A camera mount floats on gel bushes above a drone's deck. Inside each bush a rigid sleeve takes the screw's pull and keeps the mount from lifting off.
- Gel bush: bore 5 mm, outside 11 mm, free height 8.9 mm. It works best squeezed to 8.5 mm.
- The mount's base is 2.5 mm thick and sits in the bush's neck, in a hole of 8 mm. If the gel tears, the base must still be captive.
- An M3 screw comes up through a 3.4 mm hole in the deck, a 3 mm plate of phenolic laminate. A lock nut, 5.5 mm across flats, closes it from above with about 500 N.
- The sleeve is pushed down through the bush by hand.
- No metal may link deck and base.
- 1,200 a year.

The piece is round and small, so it is turned, drilled and parted from 11 mm drawn bar in 6061-T6.

The body is 5 mm across, to fill the bush, with a 3.2 mm bore for the screw. It is 8.5 mm long under the flange. When the nut is tight the sleeve stands on the deck, and the gel is squeezed by exactly 0.4 mm however hard the nut is turned.

The flange is 11 mm across and 1 mm thick. It covers the whole cushion and cannot pass the base's 8 mm hole, so the base stays captive.

A 0.3 mm chamfer at the foot eases it through the gel. It leaves a ring 4.4 mm across outside. Round the deck's 3.4 mm hole this bears on 6.1 mm², which the 500 N load to 82 MPa. The alloy yields at about 275. The deck is the softer of the two, but its laminate, pressed flat, bears over 200 before it crushes.

CAD program (build123d, mm):

```python
"""Damper sleeve."""

from build123d import *

LEAD_IN = 0.3
BASE_T = 2.5
DAMPER_D = 11
DAMPER_H = 3
SLEEVE_D, SLEEVE_BORE, SLEEVE_FLANGE = 5, 3.2, 1
SLEEVE_L = 2 * DAMPER_H + BASE_T  # under its flange


def polygon(points, radius=0):
    turn = sum(a[0] * b[1] - b[0] * a[1] for a, b in zip(points, points[1:] + points[:1]))
    with BuildSketch() as sketch:
        Polygon(*(points if turn > 0 else points[::-1]), align=None)
        if radius:
            fillet(sketch.vertices(), radius)
    return sketch.sketch


def turned(profile):
    with BuildPart() as part:
        with BuildSketch(Plane.XZ):
            add(polygon(profile))
        revolve(axis=Axis.Z)
    return part.part


r, flange, top = SLEEVE_D / 2, DAMPER_D / 2, SLEEVE_L + SLEEVE_FLANGE

result = turned([(SLEEVE_BORE / 2, 0), (r - LEAD_IN, 0), (r, LEAD_IN), (r, SLEEVE_L), (flange, SLEEVE_L), (flange, top), (SLEEVE_BORE / 2, top)])
```
